- Covers the upper or lower band of a robot beam's open front, beside a slot in which the head's rib travels.
- The beam's front is 135 high and lies between columns 426 apart.
- The rib is 11 thick. Its middle runs 32.5 mm in from the beam's outer edge.
- Behind the strip, the beam's flange offers a 4 mm wide edge along the outer side.
- M3 threads behind it at 206 mm either side of the middle, 17 mm in from the outer edge.
- No load but wiping. Seen from the front; indoors.
- 1,000 a year.

This is a visible flat cover, so it is laser-cut from 2 mm 6061 sheet and powder-coated.

The width follows from the rib, whose near side runs 27 mm from the beam's edge. A 25 mm strip leaves 2 mm. The length is 425.6 mm, 0.2 mm short of each column, so it drops in without scraping the paint.

Two 3.4 mm holes, one near each end, hold it. Between them the strip spans 412 mm, but its outer edge rests on the flange all the way, which is enough for wiping. The holes sit 4.5 mm off the strip's centre line, towards the slot. Turned half round, the same strip fits the other edge of the beam.

CAD program (build123d, mm):

```python
"""Narrow strip. The origin is the middle of its back face; the beam's outer edge is at y = 12.5, and the slot lies towards -y."""

import itertools
from build123d import *

CLEARANCE = {3: 3.4, 4: 4.5, 5: 5.5, 6: 6.6, 8: 9}
BASE_W = 480
COLUMN_W = 27
FACING_T = 2
BEAM_L, BEAM_H, SLOT_W, WIDE_STRIP = BASE_W - 2 * COLUMN_W, 135, 15, 55
NARROW_STRIP = (BEAM_H - WIDE_STRIP) / 2 - SLOT_W
STRIP_SCREW_X = 206
NARROW_SCREW_Y = 50.5
UP = (0, 0, 1)


def both(half, middle=0):
    return middle - half, middle + half


def grid(*axes):
    """Every point that the given values of x, y and z make."""
    return list(itertools.product(*[a if isinstance(a, (list, tuple)) else [a] for a in axes]))


def level(points, z):
    return [(p[0], p[1], z) for p in points]


def mouths(points, way):
    """A place at each point, with z looking out of the face."""
    return [Plane(p, z_dir=way).location for p in points]


def drill(points, way, d, depth):
    with Locations(*mouths(points, way)):
        Cylinder(d / 2, depth, align=(Align.CENTER, Align.CENTER, Align.MAX), mode=Mode.SUBTRACT)


def pad(plane, size, radius, amount, at=((0, 0),), mode=Mode.ADD):
    """Rectangles with round corners, extruded from a plane; with the full radius they are slots."""
    with BuildSketch(plane) as outline:
        with Locations(*at):
            if 2 * radius < min(size):
                RectangleRounded(*size, radius)
            else:
                SlotOverall(max(size), min(size), rotation=90 * (size[1] > size[0]))
    extrude(outline.sketch, amount, dir=plane.z_dir, mode=mode)


width = NARROW_STRIP
thickness = FACING_T
holes = grid(both(STRIP_SCREW_X), NARROW_SCREW_Y - (BEAM_H - NARROW_STRIP) / 2)

with BuildPart() as cover:
    pad(Plane.XY, (BEAM_L - 0.4, width), 1, thickness)
    drill(level(holes, thickness), UP, CLEARANCE[3], thickness)

result = cover.part
```
